Two brittle ring magnets, 42 mm in the bore and 34.7 mm long each, have to be carried on a motor shaft and backed with a path for their flux. The shaft's seat is 24.03 mm, with a key 8 mm wide and 40 mm long, round at both ends, that stands 3 mm above it. Rings pressed on the shaft close both ends, 70 mm apart. Peak torque is 9.6 N m. The magnets are glued on at 150 °C, and hardly grow with heat, while the rotor works between 5 and 120 °C. One goes into each of 4,000 motors a year.

Flux through the core is steady, so solid mild steel does and no laminations are needed. S235 tube is turned and bored in one chucking, which keeps outside and bore concentric, then faced and broached.

The outside decides whether the magnets survive. From 20 to 150 °C a 42 mm steel core grows about 0.065 mm, and a close fit would split the rings. At 41.7 mm it leaves 0.15 mm all round for an elastic glue.

The 24.00 mm bore presses on the shaft by 0.03 mm. The key alone would also carry the torque: 9.6 N m at 12 mm is 800 N, about 8 MPa on its 32 mm straight flank. The 3.3 mm keyway still leaves 5 mm of steel at its corners. The length of 70 mm fills the space between the end rings.

The model, in CadQuery:

```python
"""Rotor core."""

import cadquery as cq

LEAD_IN = 0.5
SHEET_T = 0.35
SHEETS = 200
STACK = round(SHEETS * SHEET_T)
MAGNET_BORE = 42
GLUE_LINE = 0.15  # the core swells with heat, and the rings don't
CORE_D, CORE_BORE = MAGNET_BORE - 2 * GLUE_LINE, 24
CORE_KEY = (8, 7, 40, 4, 3.3)


def ring_section(od, bore, length, outer=LEAD_IN, inner=LEAD_IN):
    """Half section of a ring that is chamfered outside and in at both ends."""
    R, r = od / 2, bore / 2
    return (
        cq.Workplane("XZ")
        .polyline([(r + inner, 0), (R - outer, 0), (R, outer), (R, length - outer), (R - outer, length), (r + inner, length), (r, length - inner), (r, inner)])
        .close()
    )


keyway = cq.Workplane("XY").box(CORE_BORE / 2 + CORE_KEY[4], CORE_KEY[0], STACK, centered=(False, True, False))
core = ring_section(CORE_D, CORE_BORE, STACK).revolve(360, (0, 0, 0), (0, 1, 0)).cut(keyway)

result = core
```
